Inside the welded deck of an 8 m carrier, two long beams tie the cross members together; this part is one half of one beam, 18 a year. It runs from a butt joint at the deck's middle to the end member's inner face, 3,920 mm away. Cross ties 100 mm wide and 120 mm high meet both its sides at 2,400, 3,055 and 3,320 mm, with their tops flush with the deck. The last two pairs each pass up to 5 kN m across the beam, from a post's foot. A battery cover is screwed on top with M5 at 1,315, 1,795 and 2,275 mm, 20 mm off the middle line toward the battery. Cable trays hang below on M6 at 800, 1,450 and 3,050 mm, 14 mm off it on the other side.

What matters is bending that crosses the beam, not bending along it. I make the beam 120 mm high like the ties, so that its top and bottom walls lie in line with theirs. A moment of 5 kN m over 115 mm between the walls is 43 kN; through a strip 100 mm wide and 5 mm thick that gives about 87 MPa, which S355 takes easily.

A cold-formed hollow section of 120 x 100 x 5 mm does this with two square saw cuts. The 5 mm wall gives the M6 threads five turns, enough for trays and covers. Three M6 holes go into the underside and three M5 into the top. They are drilled from templates after the deck is welded, since the cover's pattern also uses the opposite beam, and one tray's the other half of this one.

The part in OpenSCAD (millimetres):

```openscad
// Left far beam.

$fn = 96;
eps = 0.01;

ENDS = [-1, 1];
DECK_L = 8000;
SIDE_W = 80;
INNER_X = DECK_L / 2 - SIDE_W;
BEAM_W = 100;
BEAM_H = 120;
BEAM_T = 5;  // wall
NEAR_Y = -560;
FAR_Y = 250;
BAY_Y = (NEAR_Y + FAR_Y) / 2;
BAY_W = FAR_Y - NEAR_Y - BEAM_W;
COVER_X = -1795;
COVER_W = BAY_W + 100;
COVER_SCREW_X = [-480, 0, 480];
COVER_SCREW_Y = COVER_W / 2 - 20;
DUCT_L = 2250;
DUCT_AT = 419;
DUCT_SCREW_X = 800;
DUCT_X = [-DUCT_L, 0, DUCT_L];

y = FAR_Y;
e = -1;

// Hole through one wall, from z = 0 up.
module wall_hole(d) {
    translate([0, 0, -eps])
        cylinder(d = d, h = BEAM_T + 2 * eps);
}

module rounded_rectangle(w, h, r) {
    offset(r = r)
        square([w - 2 * r, h - 2 * r], center = true);
}

// Cold-formed hollow section of EN 10219.
module hollow_section(w, h, wall) {
    difference() {
        rounded_rectangle(w, h, 2 * wall);
        rounded_rectangle(w - 2 * wall, h - 2 * wall, wall);
    }
}

difference() {
    translate([min(0, e * INNER_X), 0, 0])
        rotate([90, 0, 90])
            linear_extrude(INNER_X)
                hollow_section(BEAM_W, BEAM_H, BEAM_T);

    // Duct screws, in the bottom wall
    for (x = DUCT_X, s = ENDS)
        if ((x + s * DUCT_SCREW_X) * e > 0)
            translate([x + s * DUCT_SCREW_X, BAY_Y + DUCT_AT - y, -BEAM_H / 2])
                wall_hole(6);

    // Cover screws, in the top wall
    for (x = COVER_SCREW_X)
        translate([COVER_X + x, BAY_Y + COVER_SCREW_Y - y, BEAM_H / 2 - BEAM_T])
            wall_hole(5);
}
```
